This short upright shaft guides the lower left corner of a bread slicer's gauge board and carries the board's weight, under 10 N.

Heights are from the underside of a steel crank, 5 mm thick, that grips the shaft's lower end in a 5.00 mm hole. Above it, an iron bearing on the gauge board drops over the shaft. Its blind bore is 7.03 mm in diameter. It opens at 13 mm, is straight to 33 mm and ends in a 118° drill cone whose tip is at 35.2 mm. The bearing's weight should rest on the shaft's end, inside that cone, and turn there with little friction through 40°.

Loaf pressure pushes the bearing sideways with up to 85 N, centred at about 23 mm. The shaft must not slip in the crank. Make 1,000 a year.

Bright bar of 7 mm, drawn to h9, runs in the 7.03 mm bore as it comes, so only the ends need turning. I take free-cutting steel, 11SMnPb30, and blacken it.

The lower end is turned and knurled over a length of 5 mm, to a finished 5.02 mm across the knurl, so it presses into the crank by 0.02 mm and seats on a shoulder. A 0.3 mm chamfer leads it in. This seat is the weakest section: 85 N at 18 mm above the crank gives 1,530 / 12.3 = 124 MPa, which cold-drawn bar carries.

The top is a dome of 4 mm radius, at 34.5 mm. It touches the drill cone on a ring about 4 mm across, which centres the bearing and keeps the friction's lever short. A flat end would catch the cone on its rim, at nearly twice that diameter. Using the cone that the drill leaves saves flattening the bore's bottom.

The model, in FreeCAD:

```python
"""Idler shaft. A knurled seat for the crank (WEB in the names below), and a domed end.

Z = 0 is the crank's underside. IDLER_TOP, SLOT_Y and IDLER_Y are heights above the underside
of the oak rail below the gauge board; the crank lies in a slot in that rail.
"""

from math import sqrt

import FreeCAD as App
import Part
from FreeCAD import Vector

SHAFT_D = 7
WEB_T = 5
WEB_SEAT = 5
SEAT_PRESS = 0.02
SEAT_CHAMFER = 0.3
IDLER_TOP, IDLER_DOME_R = 48.5, 4  # the gauge board's weight rests on this dome
SLOT_Y = 17
SLOT_W = 6
IDLER_Y = SLOT_Y - (SLOT_W - WEB_T) / 2  # middle of the crank's thickness: it rests on the slot's lower side
WEB_STUB = WEB_SEAT + SEAT_PRESS

top = IDLER_TOP - IDLER_Y + WEB_T / 2
dome_z = top - IDLER_DOME_R
rim = dome_z + sqrt(IDLER_DOME_R**2 - SHAFT_D**2 / 4)

outline = Part.makePolygon([
    Vector(0, 0, top),
    Vector(0, 0, 0),
    Vector(WEB_STUB / 2 - SEAT_CHAMFER, 0, 0),
    Vector(WEB_STUB / 2, 0, SEAT_CHAMFER),
    Vector(WEB_STUB / 2, 0, WEB_T),
    Vector(SHAFT_D / 2, 0, WEB_T),
    Vector(SHAFT_D / 2, 0, rim),
])
dome = Part.Arc(
    Vector(SHAFT_D / 2, 0, rim),
    Vector(SHAFT_D / 4, 0, dome_z + sqrt(IDLER_DOME_R**2 - SHAFT_D**2 / 16)),
    Vector(0, 0, top),
).toShape()
profile = Part.Face(Part.Wire(outline.Edges + [dome]))
shaft = profile.revolve(Vector(0, 0, 0), Vector(0, 0, 1), 360)

result = shaft
Part.show(result)
```
